One plate a year backs an injection mould's cavity block and holds it on the press platen under 4,700 kN. From the 510x650 block's centre (front view, X right, Y up) it takes M16 screws at X ±180, Y 0 and ±190, 16 mm dowels at (-180, 100) and (180, -145), a central sprue bush head, 50 across and 26 high, and a 125 mm ring that clamps this head, on four M6 on a 95 circle; it also traps 71 mm guide bush collars at (±213, ±283), the upper right at X 211, leaving 50 mm pillars free. Clamps 40 thick enter the block's slots, 33 high, outside X ±205, Y ±21 to ±243, and 17 mm plugs that may stand proud lie at (-154, ±45), (-154, ±135), (-110, ±205) and (152, 0), serviced from behind, and at X -110, -65, 68 and 110 on Y 0. Eight G1/4 water ports, their axes 16 and 24 from the plate, open into a bay in the block's lower end, within X ±174 below Y -295.

Thickness follows from the sprue bush: its 26 mm head plus a 10 mm ring seat makes 36. The main load is plain compression, so C45, milled and ground flat, is enough.

At 460 wide, the plate leaves a 25 mm ledge beyond each slot floor. The ledge is stepped down 12 to 24 thick, so clamps get 33 + 12 = 45 of height.

Behind each guide bush a 54 mm hole clears the pillar and still catches the collar. It breaks out at the plate's side, which lets air and dirt escape. Screw heads sink into 17 deep counterbores.

Seven 20 mm holes go right through for the plugs serviced from behind. The other four get 5 mm recesses instead; at X -65 and 68, a through hole would cut into the ring's seat.

Ring seat and sprue hole are bored in one set-up. The dowel holes are reamed together with the block's and stay open at the back, so the dowels can be pulled.

The model, in CadQuery:

```python
"""Clamping plate. Z = 0 is the face on the platen."""

from math import radians, tan
import cadquery as cq

WIDTH, LENGTH = 510, 650
EDGE_BREAK = 1.5
DEBURR = 0.5  # on the other edges that a hand meets
SLOT_FROM, SLOT_TO = 21, 243  # clamp slots in the back edges
SLOT_X, SLOT_R = 205, 9
GUIDE_X, GUIDE_Y = 213, 283
GUIDE_OFFSET = 2  # at the datum corner, so that the halves close one way only
GUIDES = [(GUIDE_X - GUIDE_OFFSET, GUIDE_Y), (-GUIDE_X, GUIDE_Y), (-GUIDE_X, -GUIDE_Y), (GUIDE_X, -GUIDE_Y)]
M12, M12_CORE, M12_TAPPED, M12_DRILLED = 12, 10.2, 22, 28  # for the plate's eye bolts
PLATE_WIDE, PLATE_THICK, LEDGE = 460, 36, 24
PILLAR_CLEAR, PILLAR_RELIEF = 54, (72, 21)  # backs each collar, and lets air and dirt out at the side
JACKS = [(x, y) for x in (-130, 130) for y in (-260, 260)]  # tapped through, for eye bolts or jacking screws
PLATE_EYE_X = 100  # two more in the top edge
SCREWS = [(x, y) for x in (-180, 180) for y in (-190, 0, 190)]
SCREW_CLEAR = 17.5
SCREW_SINK = (26, 17)
DOWELS = [(-180, 100), (180, -145)]  # unequal, so that the plate fits one way only; they go in and come out through it
DOWEL = 16
RING_SEAT = 125
RING_SUNK = 10
RING_CIRCLE, RING_COUNT = 95, 4
RING_SCREW = 6
RING_CORE, RING_TAPPED, RING_DRILLED = 5, 12, 16
HEAD_SEAT = 51
CHANNEL_X = (-154, -110, -65, -20, 25, 68, 110, 152)
BAY_X, BAY_Y = 174, -295  # shelters the G1/4 ports in the lower end, clear of the clamps; all circuits drain there
WALL_WELLS = [(CHANNEL_X[0], y) for y in (-135, -45, 45, 135)] + [(CHANNEL_X[1], y) for y in (-205, 205)] + [(CHANNEL_X[7], 0)]
RIB_WELLS = [(CHANNEL_X[k], 0) for k in (1, 2, 5, 6)]
BAFFLE_CLEAR, BAFFLE_RECESS = 20, 5  # in the plate, as a taper plug may stop proud: through, but blind near the ring
DRILL_POINT = 118

QUARTERS = [(sx, sy) for sx in (1, -1) for sy in (1, -1)]
SLOTS = [(sx * SLOT_X, sy * SLOT_FROM, sx * (WIDTH / 2 + 2 * SLOT_R), sy * SLOT_TO) for sx, sy in QUARTERS]
BAY = (-BAY_X, BAY_Y, BAY_X, -LENGTH / 2 - 2 * SLOT_R)
NOTCHES = SLOTS + [BAY]


def holes(mouths, *steps, point=True, sunk=0):
    """Stepped holes: each step is (diameter, depth), and the last one ends in the drill's point; sunk is the mouth's chamfer."""
    profile = [(0, 0)]
    if sunk:
        profile.append((steps[0][0] / 2 + sunk, 0))
    start = sunk
    for diameter, depth in steps:
        profile += [(diameter / 2, start), (diameter / 2, depth)]
        start = depth
    tip = diameter / 2 / tan(radians(DRILL_POINT / 2)) if point else 0
    profile.append((0, depth + tip))
    hole = cq.Workplane("XZ").polyline(profile).close().revolve(360, (0, 0, 0), (0, 1, 0)).val()
    return mouths.eachpoint(lambda place: hole.moved(place), True)


def from_behind(points):
    return cq.Workplane("XY").pushPoints(points)


def on_skin(edge):
    """Whether an edge lies on the outside of the plate, above the platen."""
    center = edge.Center()
    return (
        center.z > PLATE_THICK - EDGE_BREAK
        or abs(center.x) > PLATE_WIDE / 2 - EDGE_BREAK
        or abs(center.y) > LENGTH / 2 - EDGE_BREAK
    )


blank = cq.Workplane("XY").box(PLATE_WIDE, LENGTH, PLATE_THICK, centered=(True, True, False))
chamfered = blank.edges("|Z").chamfer(EDGE_BREAK).faces("|Z").edges().chamfer(EDGE_BREAK)

# Room behind the guide bushes, with round lips where it opens at the sides; then the broken edges
plate = (
    blank
    .cut(from_behind(GUIDES).circle(PILLAR_CLEAR / 2).extrude(PLATE_THICK))
    .cut(from_behind(GUIDES).circle(PILLAR_RELIEF[0] / 2).extrude(PILLAR_RELIEF[1]))
    .edges("|Z")
    .filter(lambda e: abs(e.Center().x) > PLATE_WIDE / 2 - 1 and abs(e.Center().y) < LENGTH / 2 - 1)
    .fillet(EDGE_BREAK)
    .intersect(chamfered)
)
plate = (
    plate.edges("%CIRCLE")
    .filter(
        lambda e: abs(e.radius() - PILLAR_CLEAR / 2) < 0.01
        or (abs(e.radius() - PILLAR_RELIEF[0] / 2) < 0.01 and e.Center().z < 1)
    )
    .chamfer(DEBURR)
)

# Steps that face the block's clamp slots and bay
for x0, y0, x1, y1 in NOTCHES:
    x, y, wide, long = (x0 + x1) / 2, (y0 + y1) / 2, abs(x1 - x0), abs(y1 - y0)
    notch = (
        cq.Workplane("XY", origin=(x, y, LEDGE))
        .rect(wide, long)
        .extrude(PLATE_THICK)
        .edges("|Z")
        .fillet(SLOT_R)
    )
    around = cq.selectors.BoxSelector(
        (x - wide / 2 - 1, y - long / 2 - 1, LEDGE - 1),
        (x + wide / 2 + 1, y + long / 2 + 1, PLATE_THICK + 1),
    )
    plate = plate.cut(notch).edges(around).filter(on_skin).chamfer(DEBURR)

# Seats of the ring and the sprue bush, and room behind the baffles
plate = (
    plate
    .cut(holes(from_behind([(0, 0)]), (RING_SEAT, RING_SUNK), (HEAD_SEAT, PLATE_THICK), point=False, sunk=DEBURR))
    .cut(holes(from_behind(WALL_WELLS), (BAFFLE_CLEAR, PLATE_THICK), point=False, sunk=DEBURR))
    .cut(
        cq.Workplane("XY", origin=(0, 0, PLATE_THICK))
        .pushPoints(RIB_WELLS)
        .circle(BAFFLE_CLEAR / 2)
        .extrude(-BAFFLE_RECESS)
    )
)

# Fastening and lifting holes
ring_holes = cq.Workplane("XY", origin=(0, 0, RING_SUNK)).polarArray(RING_CIRCLE / 2, 45, 360, RING_COUNT)
plate_eyes = cq.Workplane("XZ", origin=(0, LENGTH / 2, PLATE_THICK / 2)).pushPoints([(-PLATE_EYE_X, 0), (PLATE_EYE_X, 0)])
plate = (
    plate
    .cut(holes(from_behind(SCREWS), SCREW_SINK, (SCREW_CLEAR, PLATE_THICK), point=False, sunk=DEBURR))
    .cut(holes(from_behind(DOWELS), (DOWEL, PLATE_THICK), point=False, sunk=DEBURR))
    .cut(holes(ring_holes, (RING_SCREW, RING_TAPPED), (RING_CORE, RING_DRILLED)))
    .cut(holes(from_behind(JACKS), (M12, PLATE_THICK), point=False, sunk=DEBURR))
    .cut(holes(plate_eyes, (M12, M12_TAPPED), (M12_CORE, M12_DRILLED), sunk=DEBURR))
)

result = plate
```
